- Holds an infrared lamp below a turning code disc and a circuit board above it. Temperature near 100 °C.
- Datum: the metal face it stands on, and the shaft axis.
- Below: a 10 mm hole on the axis, 1.7 mm deep, with a turning bearing 2 mm down and the shaft's 4 mm end coming up through it; on radius 13.1 mm, M2 threads at 135° and 315° and a 2.1 mm hole at 60°.
- Board: 30 mm across, 1 mm thick, underside at 9.5 mm. Holes of 2.3 mm at radius 12.9 mm, 90° and 270°, for 2.2 mm tapping screws; of 1.6 mm at radius 13.2 mm, 40° and 230°.
- Lamp: 4.7 mm can with a 5.4 mm rim, at x = -8.5, rim at 1.5 mm. Two wires rise to the board at x = -13.4.
- Disc: 20.5 mm across, from 6.8 to 7.8 mm. Its hub, up to 10 mm across, starts at 2.3 mm.
- A hex key must reach the hub at 15° and 135°, 4.1 mm up.
- Surrounding bore: 31.1 mm. 30,000 a year.

Lamp, disc and board must keep their places while hot, so one moulding in PPS-GF40 sets both the lamp and the board.

The base is 1.5 mm thick and 30.6 mm across. A 9.92 mm spigot centres it, and a peg fixes its angle. Two bosses 9.5 mm high carry the board, with pilot holes for the tapping screws. They pass the disc's edge by 0.4 mm. Two separate posts with 1.4 mm pins are there to locate the board, so that the screws only clamp. That needs wider screw holes in the board: the pins have 0.1 mm of play per side in its 1.6 mm holes, but the screws only 0.05 mm in 2.3 mm holes, where they would set its place. The board's designer is asked to open the screw holes to 2.6 mm, which gives the screws 0.2 mm per side.

The lamp is glued into a tube that ends at 5 mm, well below the disc. Its wires run in a channel under the seat and rise behind a fence, which keeps them off the glass.

A rim 5.5 mm high stiffens the base. It is open over 4 mm at 15° for the key. At 135° the recess for the fixing screw already opens it, so the second key passes over that screw.

CAD program (build123d, mm):

```python
"""Encoder bracket. Base with the lamp's seat, a rim, two screw bosses and two locating posts for the board."""

from math import cos, radians, sin, tan
from build123d import *

LEAD_IN = 0.3
M2_CLEAR = 2.4
TAPPING_PILOT = 1.8
SHIELD_HOLE = 10
BRACKET_D, BRACKET_T, BRACKET_H, BRACKET_WALL, BRACKET_RIM_H = 30.6, 1.5, 9.5, 1.2, 5.5
BRACKET_SCREW_R, BRACKET_SCREW_ANGLES, BRACKET_PEG_ANGLE, BRACKET_PEG_D = 13.1, (135, 315), 60, 1.9
BOSS_CIRCLE_R, BOSS_D, BOSS_ANGLES = 12.9, 4.4, (90, 270)
LOCATOR_CIRCLE_R = 13.2
LOCATOR_ANGLES = (40, 230)
LOCATOR_D = 1.4
TRACK_R = 8.5
LAMP_D, LAMP_RIM_D, LAMP_H, LAMP_WALL, LAMP_WIRE_R, LAMP_PITCH = 4.7, 5.4, 4, 1, 13.4, 2
BOARD_T = 1
SET_SCREW_ANGLES = (15, 135)
KEY_WINDOW_W = 4
BELOW = (Align.CENTER, Align.CENTER, Align.MAX)
ABOVE = (Align.CENTER, Align.CENTER, Align.MIN)


def polar(radius, angle):
    return radius * cos(radians(angle)), radius * sin(radians(angle))


def slope(angle):
    return tan(radians(angle))


def half_section(*points):
    """A closed outline of (radius, height) points, to be revolved about Z."""
    with BuildSketch(Plane.XZ) as section:
        with BuildLine():
            Polyline(*points, close=True)
        make_face()
    return section.sketch


r, lean, tube = BRACKET_D / 2, slope(1), LAMP_D / 2 + LAMP_WALL
with BuildPart() as bracket:
    revolve(half_section(
        (3.8, -1.5), (SHIELD_HOLE / 2 - 0.3, -1.5), (SHIELD_HOLE / 2 - 0.04, -1.2), (SHIELD_HOLE / 2 - 0.04, 0), (r, 0), (r - BRACKET_RIM_H * lean, BRACKET_RIM_H),
        (r - BRACKET_WALL, BRACKET_RIM_H), (r - BRACKET_WALL - BRACKET_RIM_H * lean, BRACKET_T), (3.7, BRACKET_T)), Axis.Z)
    with Locations(*[(*polar(BRACKET_SCREW_R, a), BRACKET_T) for a in BRACKET_SCREW_ANGLES]):
        Cone(3, 3.2, BRACKET_RIM_H, align=ABOVE, mode=Mode.SUBTRACT)
        Hole(M2_CLEAR / 2, BRACKET_T)
    with BuildSketch(Plane.XY.offset(BRACKET_T)):  # the key reaches one set screw through this gap, the other over a fixing screw
        with PolarLocations(r, 1, SET_SCREW_ANGLES[0]):
            Rectangle(KEY_WINDOW_W, KEY_WINDOW_W)
    extrude(amount=BRACKET_RIM_H, taper=-3, mode=Mode.SUBTRACT)
    with Locations(*[polar(BOSS_CIRCLE_R, a) for a in BOSS_ANGLES]):
        Cone(BOSS_D / 2 + BRACKET_H * lean, BOSS_D / 2, BRACKET_H, align=ABOVE)
        with Locations((0, 0, BRACKET_H)):
            Cone(TAPPING_PILOT / 2 - 0.03, TAPPING_PILOT / 2 + 0.04, 7, align=BELOW, mode=Mode.SUBTRACT)
    with Locations(*[polar(LOCATOR_CIRCLE_R, a) for a in LOCATOR_ANGLES]):
        Cone(1.3 + BRACKET_H * lean, 1.3, BRACKET_H, align=ABOVE)
        Cylinder(LOCATOR_D / 2, BRACKET_H + BOARD_T, align=ABOVE)
        with Locations((0, 0, BRACKET_H + BOARD_T)):
            Cone(LOCATOR_D / 2, LOCATOR_D / 2 - LEAD_IN, 0.5, align=ABOVE)
    with Locations(polar(BRACKET_SCREW_R, BRACKET_PEG_ANGLE)):
        Cone(BRACKET_PEG_D / 2 - 0.1, BRACKET_PEG_D / 2, 1.5, align=BELOW)
    with Locations((-TRACK_R, 0)):
        Cone(tube + 0.15, tube, BRACKET_T + LAMP_H - 0.5, align=ABOVE)
    with BuildSketch(Plane.XY.offset(BRACKET_T)):  # fence that keeps the lamp's wires off the disc
        with Locations((1.7 - LAMP_WIRE_R, 0)):
            Rectangle(BRACKET_WALL, 5)
    extrude(amount=BRACKET_H - BRACKET_T - 1.2, taper=1)
    with Locations((-TRACK_R, 0)):
        Cylinder(LAMP_D / 2 + 0.03, BRACKET_T + LAMP_H, align=ABOVE, mode=Mode.SUBTRACT)
        Cone(LAMP_RIM_D / 2 + 0.2, LAMP_RIM_D / 2 + 0.1, BRACKET_T + 0.3, align=ABOVE, mode=Mode.SUBTRACT)
    with Locations((-TRACK_R, 0)):  # way for the wires, under the seat and up through the base
        Box(LAMP_WIRE_R - TRACK_R, LAMP_PITCH + 1.2, BRACKET_T - 0.2, align=(Align.MAX, Align.CENTER, Align.MIN), mode=Mode.SUBTRACT)
    with BuildSketch():
        with Locations((-r - 0.2, 0)):
            Rectangle(5.6, LAMP_PITCH + 1.6)
    extrude(amount=BRACKET_RIM_H + 1, taper=-1, mode=Mode.SUBTRACT)

result = bracket.part
```
